The far ends of two ball screws in a wafer saw, each 352 mm long and about 0.5 kg, need a support that holds a 10 × 26 × 8 mm ball bearing with its axis 32 mm above the floor of an iron channel at least 92 mm wide. Measured along the screw from the motor's face, the 16 mm track ends at 365 mm, the bearing lies from there to 373 mm, and the ball nut's screw heads come as near as 358 mm, while a slide may pass 64 mm above the floor. Thrust is taken at the motor's end, so this end carries only half the screw's weight, about 3 N, at up to 3,600 rpm, in a dry room at 20 to 25 °C; 400 are needed a year.

With only 3 N to carry, position matters here and strength doesn't. The block is milled from C45 bar, and its outline and bearing seat are cut in one set-up, so the 32 mm from foot to axis depends on no second clamping. It is blackened against rust.

The seat is 26 H7, a sliding fit for the 26 mm bearing, and goes 14 mm deep to a shoulder with a 22 mm hole, which leaves 1 mm free behind the bearing. A screw 10 °C warmer than the iron grows by about 0.04 mm, and the bearing slides along with it. Pressed into a 25.99 mm seat and hard against a shoulder at 13 mm, it couldn't, and the growth would load the bearings at both ends with thrust. The sliding fit has at most 0.03 mm of play, so the axis lies no more than 0.015 mm off the seat's. The bearing lies 5 mm inside the face, and the end of the 16 mm track runs into that recess. The block starts at 360 mm, 2 mm clear of the nut's screw heads, and is 18 mm thick.

Two M5 screws hold it through ears 12 mm high. The 7 mm radius between ear and body lets a stout end mill run the whole outline, and still leaves a flat seat for the screw heads. At 52 mm high, the block passes well under the slide.

CAD program (FreeCAD, mm):

```python
"""Tail block.

x = 0 is the block's face, 360 mm from the motor's face, and x runs away from the motor.
z = 0 is the seat of the slide's rails, 37 mm above the channel's floor.
"""

import FreeCAD as App
import Part
from FreeCAD import Vector
import math

X, Z = Vector(1, 0, 0), Vector(0, 0, 1)
SIDES = (-1, 1)
screw_w, channel_w = -5, -37  # the ball screw's axis and the floor under it, from the rail seat
ear_half = 44
ear_h = 12
ear_v = 37.5
tail_l = 18
tail_seat = 5
tail_bearing = (10, 26, 8)
tail_free = 1  # behind the bearing, which slides as the screw grows
screw_hole = 23
lead_in = 0.5


def bore(shape, start, way, d, depth):
    return shape.cut(Part.makeCylinder(d / 2, depth, start, way))


def seat_bore(shape, start, way, d, depth):
    """A bore that something fits, with its lead-in."""
    shape = bore(shape, start, way, d, depth)
    return shape.cut(Part.makeCone(d / 2 + lead_in, d / 2, lead_in, start, way))


CLEARANCE = {3: 3.4, 4: 4.5, 5: 5.5, 6: 6.6, 8: 9, 10: 11}


def pedestal(wide, high, root):
    """The section of a bearing block with an ear on each side."""
    ear_top = channel_w + ear_h
    mid = root * (1 - math.sqrt(0.5))
    left, right = [
        Part.Arc(
            Vector(0, side * (wide + root), ear_top),
            Vector(0, side * (wide + mid), ear_top + mid),
            Vector(0, side * wide, ear_top + root),
        ).toShape()
        for side in SIDES
    ]
    top = Part.makePolygon([
        Vector(0, wide, ear_top + root),
        Vector(0, wide, high),
        Vector(0, -wide, high),
        Vector(0, -wide, ear_top + root),
    ])
    ears = Part.makePolygon([
        Vector(0, -wide - root, ear_top),
        Vector(0, -ear_half, ear_top),
        Vector(0, -ear_half, channel_w),
        Vector(0, ear_half, channel_w),
        Vector(0, ear_half, ear_top),
        Vector(0, wide + root, ear_top),
    ])
    return Part.Face(Part.Wire([right, *top.Edges, left, *ears.Edges]))


part = pedestal(22, screw_w + 20, 7).extrude(X * tail_l)
# The seat is 26 H7, drawn at the middle of its tolerance
part = seat_bore(part, Vector(0, 0, screw_w), X, tail_bearing[1] + 0.01, tail_seat + tail_bearing[2] + tail_free)
part = bore(part, Vector(0, 0, screw_w), X, screw_hole - 1, tail_l)
for side in SIDES:
    part = bore(part, Vector(tail_l / 2, side * ear_v, channel_w + ear_h), -Z, CLEARANCE[5], ear_h)

result = part.removeSplitter()
Part.show(result)
```
